A clockwise drone propeller blade is too thick to mould in one shot without voids. Design the inner piece, round which the blade is then moulded.

Datum: the blade's pivot; x toward the tip, leading edge toward -y and raised by the pitch.

- Outer blade: glass-filled nylon. Sections as x / leading / trailing distance / thickness / pitch°: 0/26/26/14.5/0, 22/29/32/14.5/1, 45/31/43/15/10, 70/32/62/15/14, 100/33/78/14/16, 145/33/92/13/16, 200/32/96/12/16, 250/31/89/11/14.5, 300/29/78/10/13, 360/27/70/8.5/11.5, 420/25/65/7.5/10.5, 480/23/61/6/9.5; thinner beyond.
- Eye: 60 mm across, 20 thick. Its upper face has an O-ring groove, 32 mm inside, 38.6 mm outside and 1.9 deep.
- Knurled aluminium liner in the eye: 24 mm outside, 20 long.
- No section of either shot much over 6 mm.
- The blade pulls with 12 kN at its pivot; both shots must act as one.
- 4,800 a year.

The core follows the blade's own twisted sections at 40 % of their thickness. Where the blade is 15 mm thick, the core has 6 mm and the outer shot about 4.5 mm on each face. It starts a few millimetres behind the leading edge and stops short of the thin trailing part. It ends at x 480, where the blade itself is down to 6 mm.

It is moulded in the same glass-filled nylon as the outside, so the second shot can fuse to it. For that the core must go into the second mould hot and dry; on a cold one the melt freezes before it bonds. The core has shrunk by then, so the outside shrinks onto it; later heat and damp move both alike. Five 4 mm holes, from x 60 to 380, let the second shot join through the core as well.

The eye is 52 mm across and 12 mm thick, 4 mm under the blade's faces and 2.1 mm under the floor of the O-ring's groove. Solid, it would be too thick, so ring grooves on both sides leave a 4.5 mm web with two ribs, which the outer shot grips. The liner stands in its 24 mm bore during moulding. A small flat at the root takes the gate.

The liner alone would leave over 450 mm of the core free in the second mould, and the melt would push them against the cavity's wall. So 4 mm wide pads on both faces reach the blade's surface and keep the core in the middle. They stand in two rows, 5 mm inside its front and rear edges, from x 66 to 476 and at most 60 mm apart. The highest, in front near the root, take about 4 mm; those at the tip take under 2 mm. Where the highest cross the core, it measures about 7 mm, but only over the width of a pad. The pads' ends show in the blade's skin.

CAD program (CadQuery, mm):

```python
"""Blade core cw."""

from math import radians, sqrt, tan
import cadquery as cq

SIDES = (1, -1)
ROOT_T = 20
LINER_D = 24
BLADE = [(0, 26, -26, 14.5, 0, 0), (22, 29, -32, 14.5, 1, 0), (45, 31, -43, 15, 10, 0), (70, 32, -62, 15, 14, 0), (100, 33, -78, 14, 16, 0),
         (145, 33, -92, 13, 16, 0), (200, 32, -96, 12, 16, 0), (250, 31, -89, 11, 14.5, 0), (300, 29, -78, 10, 13, 0), (360, 27, -70, 8.5, 11.5, 0),
         (420, 25, -65, 7.5, 10.5, 0), (480, 23, -61, 6, 9.5, 0), (535, 20, -57, 5, 9, 0), (572, 18, -55, 4, 8.5, 0), (596, 12, -56, 3.5, 8.5, 2),
         (616, -16, -62, 3, 8.5, 7), (632, -52, -69, 2, 8.5, 14)]
AEROFOIL = [(0, 0, 0, 0), (0.02, 1.55, 1.1, 0.008), (0.25, 1.3, 1.3, 0.03), (0.6, 0.05, 1.1, 0.012), (1, 0, 0, 0)]  # poles: share of the chord, thickness of wing and root, camber
BLADE_LAND = 1
GATE_LAND = 0.4
CORE_END, CORE_SHARE, CORE_NOSE, CORE_KEYS = 480, 0.4, 4, [(x, 12) for x in range(60, 420, 80)]
CORE_R, CORE_T, CORE_WEB, CORE_GROOVES = 26, 12, 4.5, [(11, 15.5), (19, 22.5)]  # its eye is ribbed in rings
CORE_PAD_D, CORE_PAD_IN = 4, 5  # pads that hold it in the second mould, and how far inside its edges they stand


def aerofoil(station, side):
    """One face of a section, from the leading to the trailing edge: 1 the upper, -1 the lower, 0 the mean line. It is oval at the root."""
    x, lead, trail, thick, pitch, droop = station
    wing, poles = min(x / 70, 1), []
    for share, winged, oval, camber in AEROFOIL:
        y = lead - share * (lead - trail)
        half = (BLADE_LAND + (thick - BLADE_LAND) * (wing * winged + (1 - wing) * oval)) / 2
        poles.append(cq.Vector(x, y, y * tan(radians(pitch)) - droop + wing * camber * (lead - trail) + side * half))
    return cq.Edge.makeBezier(poles)


def wing_section(upper, lower):
    return cq.Wire.assembleEdges([
        upper,
        cq.Edge.makeLine(upper.positionAt(1), lower.positionAt(1)),
        lower,
        cq.Edge.makeLine(lower.positionAt(0), upper.positionAt(0)),
    ])


def blade_eye(r, height, draft):
    """A disc round the pivot, with a flat for the gate."""
    flat = GATE_LAND - r
    half = sqrt(r**2 - flat**2)
    return (
        cq.Workplane("XY")
        .moveTo(flat, -half)
        .threePointArc((r, 0), (flat, half))
        .close()
        .extrude(height, taper=draft)
    )


def core_lines(side):
    """The core's sections, cut from a thinner aerofoil; behind them the blade is little over 6 thick at most."""
    lines = []
    for x, lead, trail, thick, pitch, droop in BLADE:
        if x <= CORE_END:
            line = aerofoil((x, lead, trail, CORE_SHARE * thick, pitch, droop), side)
            start = CORE_NOSE / (lead - trail)
            end = min(thick / 19, max(0.64, 0.84 - x / 350))
            lines.append(line.trim(line.paramAt(start), line.paramAt(end)))
    return lines


def core_pads():
    """Posts on both faces of the core, cut off at the blade's surface."""
    posts = []
    for line in core_lines(0)[3:]:  # beyond the eye
        inset = CORE_PAD_IN / line.Length()
        for share in (inset, 1 - inset):
            at = line.positionAt(share) - cq.Vector(CORE_PAD_D, 0, 0)
            for s in SIDES:
                posts.append(cq.Solid.makeCone(CORE_PAD_D / 2, CORE_PAD_D / 2 - ROOT_T * tan(radians(1)), ROOT_T, at, cq.Vector(0, 0, s)))
    blade = cq.Solid.makeLoft([wing_section(*(aerofoil(station, s) for s in SIDES)) for station in BLADE])
    return cq.Workplane("XY").newObject(posts).combine().intersect(cq.Workplane(obj=blade))


def make_blade_core_ccw():
    """The middle of the blade's thick part, moulded first so that neither shot is thick enough for voids"""
    middle = cq.Solid.makeLoft([wing_section(*faces) for faces in zip(core_lines(1), core_lines(-1))])
    eye = blade_eye(CORE_R, CORE_T / 2, 1)
    core = cq.Workplane(obj=middle).union(core_pads()).union(eye).union(eye.mirror("XY"))
    for inner, outer in CORE_GROOVES:
        groove = (
            cq.Workplane("XZ")
            .polyline([(inner, CORE_WEB / 2), (outer, CORE_WEB / 2), (outer + 0.1, CORE_T / 2), (inner - 0.1, CORE_T / 2)])
            .close()
            .revolve(360, (0, 0, 0), (0, 1, 0))
        )
        core = core.cut(groove).cut(groove.mirror("XY"))
    below = cq.Workplane("XY", origin=(0, 0, -ROOT_T))
    keys = below.pushPoints(CORE_KEYS).circle(4 / 2).extrude(2 * ROOT_T)  # the second shot joins through them
    bore = cq.Workplane("XY", origin=(0, 0, -ROOT_T)).circle(LINER_D / 2).extrude(2 * ROOT_T)
    return core.cut(keys).cut(bore)


result = make_blade_core_ccw().mirror("XZ")
```
